We need the plate that carries the handles of a wafer jig and closes the top of its hub. Measure from the jig's axis and the seat's floor.

The hub's seat is 3 deep: a hexagon 75 across flats, corners R6.5, with three slots 9 wide whose round ends are centred at radius 42 (30, 150, 270°). A tapped M3 hole sits at each of those centres. Three M8 screws pass at radius 34 (0, 120, 240°), through 10 mm holes in the hub, and on some machines stand-offs 16 across bear on the plate there. The top must be flush with the hub.

Two handle blocks, 10.5 by 7.5, are welded on top at 90 and 270°, from 20.7 to 28.2 out. A vent bush with a 6.95 spigot goes in the centre. Lifting pulls up with 50 N, and a 50 N knock can hit a handle 57 above the plate. Vacuum service, alkaline wash, 20 a year.

The seat's depth gives the thickness: 3 mm 304 sheet lies flush, so stand-offs and M8 screws clamp plate and hub as one solid stack. The outline is flat with no steps, which makes it a laser job, followed by drilling, reaming and countersinking.

It follows the seat with 0.2 play all round: 74.6 across flats, with tabs 8.6 wide. The tabs put the screws out at radius 42, clear of the stand-offs. Each has a 3.4 hole countersunk to 6.8, so an M3 head sits below the surface. The lift puts only 17 N on each screw, and the knock at most about 40 N on one: 2,850 N mm over 73.

The M8 holes are 10, like the hub's, with a 0.4 chamfer at the top to lead a screw in. The centre hole is reamed to 7, which leaves the bush 0.05 of play before it is welded.

The model, in build123d:

```python
"""Centre plate."""

from build123d import *

M3_CLEAR = 3.4
M3_SINK = 6.8
EDGE = 0.4
SEAT_APOTHEM, SEAT_R, SEAT_PLAY, CENTRE_T = 37.5, 6.5, 0.2, 3
TAB_W, TAB_AT = 9, 42  # width of the hub's slots, and the radius at which their round ends are centred
MOUNT_D, MOUNT_AT = 10, 34  # ISO 273 coarse holes for M8, through plate and hub, so that the screws clamp solid metal
BUSH_SEAT = 7
PETALS = range(30, 360, 60)


def hexagon(apothem, radius=0):
    with BuildSketch() as sketch:
        RegularPolygon(apothem, 6, major_radius=False)
        if radius:
            fillet(sketch.vertices(), radius)
    return sketch.sketch


def seat_outline(play=0):
    """The hub's seat with its three tab slots; less the play, the centre plate."""
    with BuildSketch() as sketch:
        add(hexagon(SEAT_APOTHEM - play, SEAT_R - play))
        with PolarLocations(TAB_AT / 2, 3, PETALS[0]):
            SlotCenterToCenter(TAB_AT, TAB_W - 2 * play)
    return sketch.sketch


with BuildPart() as plate:
    extrude(seat_outline(SEAT_PLAY), CENTRE_T)
    Hole(BUSH_SEAT / 2)
    with Locations((0, 0, CENTRE_T)):
        with PolarLocations(MOUNT_AT, 3):
            CounterSinkHole(MOUNT_D / 2, MOUNT_D / 2 + EDGE, counter_sink_angle=90)
        with PolarLocations(TAB_AT, 3, PETALS[0]):
            CounterSinkHole(M3_CLEAR / 2, M3_SINK / 2, counter_sink_angle=90)

result = plate.part
```
